The tool flap of a take-out robot swings through 90° on this piece, about once every ten seconds. It is loaded most when the air cylinder holds the empty flap against its stop: the cylinder pulls up with 1,680 N at 35 mm from the axis, the stop lugs bear level about 14 mm above the axis with 4,200 N, and together they press on the piece with 4,500 N. From the middle outward on each side, the flap's sintered bronze bush, 16 mm bore, lies at 48.8 to 64.8 mm, a fixed aluminium plate with a reamed 16 mm hole at 65 to 77 mm, and a 6 mm cover plate with a 6.6 mm hole on the axis beyond that. It goes in from one side with the bushes and plates already in place, must neither turn nor wander in the aluminium, and gets no grease; 60 are needed a year.

One shaft right through keeps the two bushes in line, which two stub pins would not. It is 154 long, flush with the outer faces of the plates, so the covers close on its ends. An M6 thread 12 deep in each end lets a screw through the cover hold it still, and the bushes do all the turning.

The load is mild. Each bush carries 2,250 N over 16 x 16, or 8.8 MPa, and bending over the 14 mm from bush to plate gives 79 MPa. Wear is the real question, as sintered bronze wants a hard, smooth partner. So I use 42CrMo4, hardened and ground to 15.96, which slides into the 16 mm bores by hand with 0.04 of play. Chamfers of 0.5 help it through four bores in a row.

The part in CadQuery (millimetres):

```python
"""Pivot shaft."""

import math
import cadquery as cq

UP = (0, 0, 1)
DOWN = (0, 0, -1)
LEAD_IN = 0.5
WRIST_U = 65
WRIST_T = 12
PIVOT_D = 16
PIN_PLAY = 0.04
PIVOT_TAP = 12


def thread(place, d, depth, pitch):
    """A blind tapped hole, drilled three pitches deeper."""
    drill = math.ceil((d - pitch) * 10 - 1e-6) / 10
    tapped = cq.Workplane(place).circle(d / 2).extrude(-depth)
    drilled = cq.Workplane(place).circle(drill / 2).extrude(-(depth + 3 * pitch))
    return tapped.union(drilled)


half = WRIST_U + WRIST_T
top = cq.Plane(origin=(0, 0, half), xDir=(1, 0, 0), normal=UP)
bottom = cq.Plane(origin=(0, 0, -half), xDir=(1, 0, 0), normal=DOWN)

shaft = (
    cq.Workplane("XY")
    .circle((PIVOT_D - PIN_PLAY) / 2)
    .extrude(half, both=True)
    .faces("<Z or >Z")
    .edges()
    .chamfer(LEAD_IN)
    .cut(thread(top, 6, PIVOT_TAP, pitch=1))
    .cut(thread(bottom, 6, PIVOT_TAP, pitch=1))
)

result = shaft
```
